The front of a robotic mower rides on one castor. This part joins the castor's wheel to its upright stem. Sizes are from the stem's axis and the lower face of its collar.

- Stem: collar 18 mm across, with an M8 thread 8 mm long below it for a flat nut.
- Wheel: 78 mm across and 36 mm wide. Its axle lies 24 mm behind the stem and 46.3 mm below the collar.
- Axle: an M6 bolt. The spacers on it end 23 mm to each side of the middle, and must be clamped there.
- The castor turns full circle. Down to 4.3 mm below the collar it does so in a recess of 39 mm radius.
- Worst load: 150 N through the axle, backward and up at 45°, when the mower hits a kerb.
- Wet grass, mud and grit; 10,000 a year.

One strip of steel, bent into a U, does the job without a weld. Inside it is 46 mm wide, so the axle bolt pulls the legs on to the spacers, and 5 mm stays free on each side of the wheel. The bridge is 2.28 mm thick, which puts its underside 44 mm above the axle, 5 mm over the tyre.

The kerb load twists the bridge most. It makes 106 x (45 + 24) = 7.3 N m at the stem, half through each side. In a strip 44 mm wide that is about 48 MPa, far below what S355 bears. The bridge's corners reach 34 mm from the stem, so they turn inside the recess.

The legs sweep back and taper to a 9.5 mm radius round the axle hole, which leaves few edges to collect grass. A progressive die pierces and trims the flat strip, then folds both legs down with a 2.5 mm inside radius. Zinc plating comes last, so it covers the cut edges.

The part in FreeCAD (millimetres):

```python
"""Fork. The origin is on the stem's axis at the bridge's underside, 2.28 below the collar; x points back and z up."""

import math
import FreeCAD as App
import Part
from FreeCAD import Vector

TRAIL = 24
CASTOR_R = 39
FORK_T, FORK_IN, FORK_Z, FORK_L = 2.28, 23, 83, 44  # sheet, half width inside, height of the bridge's underside over the ground, length of the bridge
FORK_END_R, FORK_BEND_R = 9.5, 2.5
FORK_HOLES = (8.2, 6.2)  # for stem and axle


def outline(corners, y=0):
    """The wire round anticlockwise corners (x, z, radius)."""
    marks = []
    for k, (x, z, r) in enumerate(corners):
        here = Vector(x, y, z)
        before, after = corners[k - 1], corners[(k + 1) % len(corners)]
        come = (here - Vector(before[0], y, before[1])).normalize()
        go = (Vector(after[0], y, after[1]) - here).normalize()
        turn = math.atan2(come.x * go.z - come.z * go.x, come.dot(go))
        out = Vector(come.z + go.z, 0, -come.x - go.x).normalize()
        leg = r * math.tan(abs(turn) / 2)
        marks.append((here - come * leg, here - out * math.copysign(r / math.cos(turn / 2) - r, turn), here + go * leg, r))
    edges = []
    for k, (start, middle, end, r) in enumerate(marks):
        edges.append(Part.LineSegment(marks[k - 1][2], start).toShape())
        if r:
            edges.append(Part.Arc(start, middle, end).toShape())
    return Part.Wire(edges)


def across(corners, y0, y1):
    """A prism along y from a side view, corners (x, z, radius)."""
    return Part.Face(outline(corners, y0)).extrude(Vector(0, y1 - y0, 0))


def rounded_bar(width, z0, z1, r):
    """A bar along x with its four long edges rounded."""
    bar = Part.makeBox(100, width, z1 - z0, Vector(-50, -width / 2, z0))
    return bar.makeFillet(r, [e for e in bar.Edges if e.BoundBox.XLength > 1])


FORK_DROP = FORK_Z - CASTOR_R


def fork_leg():
    """Corners (x, depth under the bridge, radius) of a leg, from the end of its bend."""
    half, start = FORK_L / 2, FORK_BEND_R + 3
    top = Vector(-half, start, 0)
    to_axle = Vector(TRAIL, FORK_DROP, 0) - top
    slope = math.atan2(to_axle.y, to_axle.x) + math.asin(FORK_END_R / to_axle.Length)
    bottom, back = FORK_DROP + FORK_END_R, TRAIL + FORK_END_R
    return [(half, FORK_BEND_R, 0), (half, start, 2), (back, FORK_DROP - 8, 6), (back, bottom, FORK_END_R - 0.1), (-half + (bottom - start) / math.tan(slope), bottom, FORK_END_R), (-half, start, 2), (-half, FORK_BEND_R, 0)]


out = FORK_IN + FORK_T
fork = rounded_bar(2 * out, -80 - FORK_T, FORK_T, FORK_BEND_R + FORK_T)
fork = fork.cut(rounded_bar(2 * FORK_IN, -80, 0, FORK_BEND_R))
fork = fork.common(across([(FORK_L / 2, 5, 0), (-FORK_L / 2, 5, 0), *[(x, -z, r) for x, z, r in fork_leg()[-2:0:-1]]], -30, 30))
fork = fork.cut(Part.makeCylinder(FORK_HOLES[0] / 2, 6, Vector(0, 0, -1)))
fork = fork.cut(Part.makeCylinder(FORK_HOLES[1] / 2, 60, Vector(TRAIL, -30, -FORK_DROP), Vector(0, 1, 0)))

result = fork.removeSplitter()
Part.show(result)
```
